On one side, a prosthetic forearm hangs in its elbow fork on the part I need from you. It also covers the belt pulley and supports the end of the pulley's shaft. z runs along the elbow axis.

Mounting face: the forearm frame at z = -15.7, with M3 threads at radius 21 mm and 45°, 117°, 189° and 261°. Two 3 mm dowels at 81° and 225° on that radius stand 4.2 mm proud.

Fork bearing: 17 × 26 × 5 mm, z = -26 to -31, radial load 0.3 kN. Only its inner ring, 19.9 mm outside, may be touched.

Shaft bearing: 4 × 9 × 4 mm, z = -23.3 to -27.3. It must slide in, and it pushes outward with about 20 N.

Belt: z = -22.2 to -16.2, leaving toward 4.4°, within 8.7 mm either side of that line.

An angle magnet, 6 × 1.5 mm, sits on the axis with its outer face at z = -29.3. A nylon cable guide with a 48.1 mm bore slips over the outside. Quantity, 50 a year.

Journal, shaft bearing and magnet all sit on the elbow axis, so the part is turned, and its belt window and holes are milled afterwards. 7075-T6 keeps it light.

It is a cup 48 mm across, to suit the cable guide, bored to 35 mm round the pulley. The journal is 17.01 mm for a light press. Before it stands a 19.5 mm shoulder, 0.5 mm high, which touches only the bearing's inner ring.

The shaft bearing's seat reaches 1.3 mm into the journal, which keeps the elbow narrow. It is 9.02 mm, so the bearing slides, and a step at its end takes the 20 N thrust on the outer ring. Behind that step a 6.1 mm seat centres the magnet.

The window is 20 mm wide and turned to 4.4°. That leaves 1.3 mm on either side of the belt, and nearly 0.6 mm of metal between the window and the screw pocket at 45°. A 21 mm window would leave only 0.07 mm there, a foil that would tear in milling and could fall into the belt.

The screw heads sink into 3.7 mm pockets open toward the rim. The dowel holes are 3.03 mm, so the trunnion comes off for a new belt while the dowels stay in the frame.

The model, in CadQuery:

```python
"""Trunnion."""

import math
import cadquery as cq


def polar(radius, angle):
    return radius * math.cos(math.radians(angle)), radius * math.sin(math.radians(angle))


def holes(d, low, high, spots):
    return cq.Workplane("XY", origin=(0, 0, low)).pushPoints(spots).circle(d / 2).extrude(high - low)


PRESS = 0.01  # interference of the fork bearing on its journal
DOWEL_SLIP = 0.03
CLEAR = {1.6: 1.7, 2: 2.4, 2.5: 2.9, 3: 3.4, 4: 4.5, 5: 5.5}
IDLE_BEARING = (17, 26, 5)
INPUT_BEARING = (4, 9, 4)
IDLE_JOURNAL = (IDLE_BEARING[0] + PRESS) / 2
BELT_TILT = 4.4
FRAME_LOW = -15.7
TRUNNION_R, TRUNNION_LOW, TRUNNION_FLOOR, TRUNNION_RIM, TRUNNION_END = 24, -25.5, -23.3, 17.5, -30.8
FRAME_DOWEL = 3
TRUNNION_SCREWS, TRUNNION_DOWELS = [polar(21, a) for a in (45, 117, 189, 261)], [polar(21, a) for a in (81, 225)]
INPUT_SEAT = (INPUT_BEARING[1] + 0.02) / 2


def head_pocket(x, y, low, high):
    """Room for an M3 head, open toward the rim."""
    return (
        cq.Workplane("XY", origin=(0, 0, low))
        .center(1.1 * x, 1.1 * y)
        .slot2D(0.2 * math.hypot(x, y) + 6.2, 6.2, math.degrees(math.atan2(y, x)))
        .extrude(high - low)
    )


BELT_WINDOW = 10  # half its width; more would leave a foil beside the screw pocket at 45 degrees
MAGNET_SEAT = 6.1
HEAD_POCKET = 3.7
TRUNNION_OUTSIDE = [
    (TRUNNION_R, FRAME_LOW),
    (TRUNNION_R, TRUNNION_LOW),
    (9.75, TRUNNION_LOW),
    (9.75, TRUNNION_LOW - 0.5),
    (IDLE_JOURNAL, TRUNNION_LOW - 0.5),
    (IDLE_JOURNAL, TRUNNION_END + 0.3),
    (IDLE_JOURNAL - 0.3, TRUNNION_END),
]
TRUNNION_BORE = [
    (6.5, TRUNNION_END),
    (6.5, TRUNNION_END + 1.5),
    (MAGNET_SEAT / 2, TRUNNION_END + 1.5),
    (MAGNET_SEAT / 2, TRUNNION_FLOOR - 4),
    (INPUT_SEAT, TRUNNION_FLOOR - 4),
    (INPUT_SEAT, TRUNNION_FLOOR - 0.3),
    (INPUT_SEAT + 0.3, TRUNNION_FLOOR),
    (TRUNNION_RIM, TRUNNION_FLOOR),
    (TRUNNION_RIM, FRAME_LOW),
]

belt_window = (
    cq.Workplane("XY", origin=(0, 0, TRUNNION_FLOOR))
    .box(30, 2 * BELT_WINDOW, FRAME_LOW - TRUNNION_FLOOR, centered=(False, True, False))
    .rotate((0, 0, 0), (0, 0, 1), BELT_TILT)
)

trunnion = (
    cq.Workplane("XZ")
    .polyline(TRUNNION_OUTSIDE + TRUNNION_BORE)
    .close()
    .revolve(360, (0, 0, 0), (0, 1, 0))
    .cut(belt_window)
    .cut(holes(CLEAR[3], TRUNNION_LOW, FRAME_LOW, TRUNNION_SCREWS))
    .cut(holes(FRAME_DOWEL + DOWEL_SLIP, TRUNNION_LOW, FRAME_LOW, TRUNNION_DOWELS))
)
for x, y in TRUNNION_SCREWS:
    trunnion = trunnion.cut(head_pocket(x, y, TRUNNION_LOW, TRUNNION_LOW + HEAD_POCKET))

result = trunnion
```
